Ahead of the trays of a restaurant robot, this panel closes the back of the column that holds cables and computers. Heights are from the floor, x from the centre plane, y to the rear of the drive axle. At y = -112 it joins two white front covers, which part at a height of 470 mm. They are about 370 mm wide at the foot, 330 where they part and 250 near the top, and the panel must keep that edge in line. It stands on a deck at 302 mm and ends under a hood at 1,045 mm, whose back is at y = -18. On the deck a curb 4 mm high runs at y = -73 to -71, round a basin 310 mm wide that drains. Two aluminium uprights at x ±70 have rear faces at y = -120, with M4 threads at 375, 620 and 1,000 mm, and at 751 and 875 mm for a service hatch. Six tray brackets pass through at x 82 to 108, from 46 to 19 mm below 484, 707 and 954 mm. Each wears a silicone boot, which reaches 4 mm past it on every side and is squeezed by 0.7 mm in its window. The hatch needs a 110 × 150 mm window centred at 813 mm. Soup may run down the panel; temperature swings by 40 K. 3,000 a year.

At 740 mm this is a long plastic panel on aluminium, so movement matters. I mould it in dark ABS, 3 mm thick. Round holes at 620 mm locate it; the others are slots, 2.5 mm longer than wide. Over the 380 mm to the top screws, ABS shrinks about 0.9 mm more than aluminium in 40 K, and the slots allow a 4 mm screw 1.5 each way.

Screw wells reach past the seam to the uprights, so the screws clamp on metal. Eight tongues reach 8 mm past the panel's edge, behind the front covers, and keep the edges level.

For most of its height the panel is only 30 mm deep; near the top it sweeps back to meet the hood. A flat land with an inward rib frames the hatch window. Six shaped windows let the tray brackets through. A ledge at 312 mm throws drips over the curb, clear of the joint with the deck, along the middle 280 mm. Alone it would leave some 40 mm at each side, where soup could run into the joint. A ledge as wide as the panel would drip past the ends of the 310 mm basin. Instead, a rib 8 mm deep climbs outward at 45° from near each end of the ledge and round the side to the panel's edge, so that soup there runs inward onto the ledge. It starts 10 mm inside the ledge's end, to land the soup on the ledge and not beside it. At the side it stands out 8 mm, still within the width of the panel's foot.

The model, in build123d:

```python
"""Column back, on the brief's datum: x across, y to the rear, z up from the floor."""

import math
from bisect import bisect
from build123d import *

X, Y, Z = Vector(1, 0, 0), Vector(0, 1, 0), Vector(0, 0, 1)
SIDES = (1, -1)
WALL = 3  # large covers
THIN = 2.5  # floors of the screw wells
GAP = 0.6  # seams
WELL_D, BACK_WELL_D = 13.6, 15.6  # screw wells
LEAN = 0.03  # draft on both sides of the widest line
MID = -30  # widest line of the base, where its front and rear covers part
SEAM = -112  # where the white front of the column meets its dark back
FRONT = [(-20, 172, -196, MID, 2.5), (18, 203, -209, MID, 2.5), (43, 216, -215, MID, 2.5), (107, 235, -236, MID, 2.4), (170, 239, -248, MID, 2.4),
         (270, 216, -247, -42, 2.5), (372, 172, -242, -86, 2.7), (470, 164, -238, SEAM, 2.5), (760, 147, -217, SEAM, 2.4), (1010, 127, -200, SEAM, 2.25),
         (1085, 120, -194, SEAM, 2.2), (1130, 114, -183, -105, 2.2), (1172, 105, -142, -88, 2.2)]
SHOULDER = [(235, 238, -248, MID, 2.4), (256, 233, -247, MID, 2.4), (271, 218, -246, MID, 2.6), (287, 200, -245, -34, 2.8), (318, 183, -244, -52, 2.8)]
FLANK = sorted(FRONT[:5] + SHOULDER + FRONT[6:])  # toward the sides the waist steps in over a shoulder
BACK = [(260, -82, 4), (900, -82, 4), (958, -82, 4), (1045, -18.4, 4.6), (1085, -20, 4.6)]  # z, rear of the column, fullness
DECK = [(246, 234, -247, MID, 268, 2.4), (265, 228, -244, MID, 262, 2.4), (280, 218, -200, MID, 252, 2.45), (291, 203, -205, MID, 238, 2.5),
        (299, 188, -230, MID, 222, 2.6), (302, 174, -230, MID, 205, 2.7)]
ARCH = [(SEAM, 1045), (-148, 1080), (-164, 1099), (-177, 1120), (-190, 1146)]  # edge of the collar from the side: y, z
HOOD_Z, DECK_TOP = ARCH[0][1], DECK[-1][0]
BASIN_W = 310
LEDGE_Z, LEDGE_OUT, RIB_OUT = 312, 15, 8  # drips from the column fall behind the curb; ribs lead those at its sides onto the ledge
TONGUE_W, TONGUE_T, TONGUE_L, TONGUE_PLAY = 6, 1.5, 8, 0.4  # ribs that reach across a seam and keep the next cover in line
BACK_TONGUES = (420, 560, 780, 990)
HATCH_Z, HATCH, HATCH_WINDOW = 813, (176, 172), (110, 150)  # over the plugs of the display computer and the neck board
LAND_Y = -81
HATCH_WELL_D = 19
TRAY_Z = (484, 707, 954)
BRACKET_TOP = -19
BRACKET_LOW = -46
BRACKET_OUT = 108
BOOT_WALL = 4
BOOT_SQUEEZE = 0.7
BOOT_DRAFT = 3
UPRIGHT_X = 70
UPRIGHT_Y = -145
UPRIGHT_W = 25
UPRIGHT_L = 50
UPRIGHT_OUT = UPRIGHT_X + UPRIGHT_W / 2
UPRIGHT_REAR = UPRIGHT_Y + UPRIGHT_L / 2


def both(points):
    """Each point and its mirror image across the middle."""
    return [(side * p[0], *p[1:]) for p in points for side in SIDES]


def corners(w, h, x=0, y=0):
    return [(x + i * w / 2, y + j * h / 2) for j in SIDES for i in SIDES]


BACK_BOLTS, HATCH_BOLTS = both([(UPRIGHT_X, z) for z in (375, 620, 1000)]), corners(2 * UPRIGHT_X, 124, 0, HATCH_Z)  # x, z
CLEAR = {3: 3.4, 4: 4.5, 6: 6.6}  # clearance holes; tapped holes are drawn at the thread's size


def curve(rows, key):
    """The row at key, on a smooth curve through the rows that never overshoots them."""
    k = min(max(bisect([r[0] for r in rows], key) - 1, 0), len(rows) - 2)

    def rate(i, j):
        i = min(max(i, 0), len(rows) - 2)
        return (rows[i + 1][j] - rows[i][j]) / (rows[i + 1][0] - rows[i][0])

    def slope(i, j):
        p, q = rate(i - 1, j), rate(i, j)
        return 2 * p * q / (p + q) if p * q > 0 else 0

    a, b = rows[k], rows[k + 1]
    h = b[0] - a[0]
    t = (key - a[0]) / h
    return [(1 + 2 * t) * (1 - t) ** 2 * a[j] + t * t * (3 - 2 * t) * b[j] + h * t * (1 - t) * ((1 - t) * slope(k, j) - t * slope(k + 1, j)) for j in range(1, len(a))]


def steps(first, last, count):
    return [first + (last - first) * k / count for k in range(count + 1)]


def oval(half, depth, full, turn, lean=0.0):
    """A point of a superellipse about its centre, turn degrees from the front (-y) toward +x."""
    s, c = math.sin(math.radians(turn)), math.cos(math.radians(turn))
    r = (abs(s) ** full + abs(c) ** full) ** (-1 / full)
    return (half - lean * depth * r * c) * r * s, -depth * r * c


def flank_at(y, z):
    """The point on the right of the waist or the column that lies at y, z from the side."""
    half, nose, mid, full = curve(FLANK, z)
    return Vector((half - LEAN * (mid - y)) * (1 - (abs(mid - y) / (mid - nose)) ** full) ** (1 / full), y, z)


def back_face(z, turn):
    """The column's back, as wide as its front is at the seam."""
    tail, full = curve(BACK, z)
    x, y = oval(flank_at(SEAM, z).X, tail - SEAM, full, turn, -LEAN)
    return Vector(x, SEAM + y, z)


def skin(face, levels, turns, inset=0.0):
    """The solid behind a face, lofted through sections that lie inset from it. Less than a full turn is closed by a chord."""
    closed, wires = turns[-1] - turns[0] == 360, []
    for s in levels:
        ring = []
        for t in turns[:-1] if closed else turns:
            normal = (face(s, t + 0.2) - face(s, t - 0.2)).cross(face(s + 0.1, t) - face(s - 0.1, t)).normalized() if inset else Z
            ring.append(face(s, t) - normal * inset)
        if s in (levels[0], levels[-1]):
            ring = [Vector(p.X, p.Y, face(s, 0).Z + (inset if s == levels[0] else -inset)) for p in ring]
        edge = Edge.make_spline(ring, periodic=closed, parameters=list(range(len(turns))))
        wires.append(Wire([edge] if closed else [edge, Edge.make_line(ring[-1], ring[0])]))
    return Solid.make_loft(wires)


def back_skin(inset):
    return skin(back_face, steps(262, 1076, 44), steps(70, 290, 30), inset)


def outline(points, radius=0.0):
    """A polygon with rounded corners; a point's third figure is its own radius."""
    with BuildSketch() as sketch:
        add(Face(Wire.make_polygon([p[:2] for p in (points if sum(a[0] * b[1] - b[0] * a[1] for a, b in zip(points, points[1:] + points[:1])) > 0 else points[::-1])])))
        for p in points:
            if r := (p[2] if len(p) > 2 else radius):
                fillet(sketch.vertices().sort_by_distance((*p[:2], 0))[0], r)
    return sketch.sketch


def symmetric(points, radius=0.0):
    """An outline from its right half."""
    return outline(points + [(-p[0], *p[1:]) for p in points[::-1]], radius)


def prism(sketch, plane, first, last):
    """A sketch extruded between two offsets of a plane."""
    with BuildPart() as solid:
        with BuildSketch(plane.offset(first)):
            add(sketch)
        extrude(amount=last - first)
    return solid.part


def along(sketch, first, last):
    """A front view (x, z) run from one y to another."""
    return prism(sketch, Plane.XZ, -last, -first)


def block(w, h, r, plane, length, draft):
    """A rounded rectangle on a plane, run out along its normal and growing by the draft."""
    grow = length * math.tan(math.radians(draft))
    with BuildPart() as solid:
        for offset_z, d in ((0, 0), (length, grow)):
            with BuildSketch(plane.offset(offset_z)):
                RectangleRounded(w + 2 * d, h + 2 * d, r + d)
        loft(ruled=True)
    return solid.part


def peg(at, way, d, length, draft=0.0):
    plane = Plane(at, z_dir=way)
    if not draft:
        return Solid.make_cylinder(d / 2, length, plane)
    return Solid.make_cone(d / 2, d / 2 + length * math.tan(math.radians(draft)), length, plane)


def wells(points, way, length, inset=0.0, d=WELL_D):
    """Screw wells from their floors toward the skin: the outside, or with an inset of THIN the bore."""
    return [peg(Vector(p) + way * inset, way, d - 1.6 * inset, length, 1) for p in points]


def tongue(face, z, turn, way):
    """A rib at a cover's edge, as its root, which the wall trims, and its tip, which lies behind the next cover."""
    normal = (face(z, turn + 0.2) - face(z, turn - 0.2)).cross(face(z + 0.1, turn) - face(z - 0.1, turn)).normalized()
    out = (normal - way * normal.dot(way)).normalized()
    inner = face(z, turn) - out * (WALL / normal.dot(out) + TONGUE_PLAY + TONGUE_W)
    root = block(2 * TONGUE_W + 4, TONGUE_T + 0.3, 0.6, Plane(inner + out * (TONGUE_W + 1.5), out, -way), 32, 0.6)
    tip = block(TONGUE_W - 0.3, TONGUE_T, 0.5, Plane(inner + out * (TONGUE_W / 2 - 0.3) + way * TONGUE_L, out, -way), TONGUE_L + 1, 0.6)
    return root, tip


def back_wells(inset):
    return wells([(x, UPRIGHT_REAR, z) for x, z in BACK_BOLTS], Y, 80, inset, BACK_WELL_D)


def hatch_land(inset):
    return block(HATCH[0] + 2 - inset, HATCH[1] + 2 - inset, 13, Plane((0, LAND_Y - inset, HATCH_Z), X, -Y), 5, 20)


def hatch_rib(grow, root, deep):
    """A rib along the hatch's window, inward from the wall at y = root."""
    (w, h), tip = (side + 2 * grow for side in HATCH_WINDOW), Plane((0, root - deep, HATCH_Z), X, Y)
    return block(w + 3, h + 3, 9.5 + grow, tip, deep + 1, 0.6).cut(block(w, h, 8 + grow, tip, deep + 1, -0.6))


def land_wells(inset):
    """The hatch's wells lie in them, so that its screws clamp both on the uprights."""
    return wells(upright_at(HATCH_BOLTS, UPRIGHT_REAR), Y, LAND_Y - UPRIGHT_REAR + (inset - 1), inset, HATCH_WELL_D)


def boot_outline(inset, rise=0):
    """Round the right bracket, from the front; with a rise it runs on upward."""
    inner, outer, top, low = UPRIGHT_OUT - BOOT_WALL, BRACKET_OUT + BOOT_WALL, BRACKET_TOP + BOOT_WALL + rise, BRACKET_LOW - BOOT_WALL
    knee, draft = BRACKET_TOP - 11, math.tan(math.radians(BOOT_DRAFT))
    with BuildSketch() as sketch:
        add(outline([(inner - draft * (top - low), top, 1.5), (outer + draft * (top - knee), top, 1.5), (outer, knee, 6), (outer - 13, low, 6), (inner, low, 3)]))
        if inset:
            offset(amount=-inset)
    return sketch.sketch


def upright_at(points, y):
    return [(x, y, z) for x, z in points]


def ledge_rib(side):
    """It climbs at 45 degrees from 10 inside the ledge's end, round the panel's side to the seam."""
    start, run = BASIN_W / 2 - 25, 56  # it runs on past the side, and is trimmed to RIB_OUT off the skin
    middle = Vector(side * (start + run / 2), BACK[0][1] + RIB_OUT, LEDGE_Z + run / 2)
    with BuildPart() as rib:
        add(block(run * math.sqrt(2), 1.6, 0.7, Plane(middle, (X * side + Z).normalized(), -Y), middle.Y - SEAM + 3, 1))
        add(skin(back_face, steps(290, 380, 6), steps(70, 290, 30), -RIB_OUT), mode=Mode.INTERSECT)
    return rib.part


roots, tips = zip(*[tongue(back_face, z, turn, -Y) for z in BACK_TONGUES for turn in (90, 270)])
with BuildPart() as room:
    add(back_skin(WALL))
    add(hatch_land(WALL))
    add([*back_wells(0), *land_wells(0), hatch_rib(0.8, LAND_Y - WALL, 10), *roots], mode=Mode.SUBTRACT)
foot = [(200, DECK_TOP - 6), (178, DECK_TOP + GAP, 60)]
with BuildPart() as cover:
    add(back_skin(0))
    add([ledge_rib(side) for side in SIDES])  # the next line cuts them off at the seam
    add(along(symmetric(foot[::-1] + [(200, HOOD_Z - GAP)]), SEAM, 0), mode=Mode.INTERSECT)
    add(block(BASIN_W - 30, 1.6, 0.7, Plane((0, BACK[0][1] + LEDGE_OUT, LEDGE_Z), X, -Y), LEDGE_OUT + 16, 1))
    add(hatch_land(0))
    add(room.part, mode=Mode.SUBTRACT)
    add([*tips, *[peg((x, UPRIGHT_REAR, z), Y, BACK_WELL_D, 12, 1) for x, z in BACK_BOLTS], *land_wells(0)])  # the wells reach past the seam
    add(back_wells(THIN) + land_wells(THIN), mode=Mode.SUBTRACT)
    with BuildSketch(Plane.XZ.offset(-UPRIGHT_REAR)):  # the middle holes locate it; the slots take up its shrinkage
        with Locations(*BACK_BOLTS[2:4]):
            Circle(CLEAR[4] / 2)
        with Locations(*BACK_BOLTS[:2], *BACK_BOLTS[4:], *HATCH_BOLTS):
            SlotOverall(CLEAR[4] + 2.5, CLEAR[4], 90)
    extrude(amount=-THIN, mode=Mode.SUBTRACT)
    with BuildSketch(Plane.XZ.offset(-SEAM)):  # for the brackets' boots, and the hatch
        with Locations(*[(0, z) for z in TRAY_Z]):
            add(boot_outline(BOOT_SQUEEZE))
        mirror(about=Plane.YZ)
        with Locations((0, HATCH_Z)):
            RectangleRounded(*HATCH_WINDOW, 8)
    extrude(amount=-60, mode=Mode.SUBTRACT)

result = cover.part
```
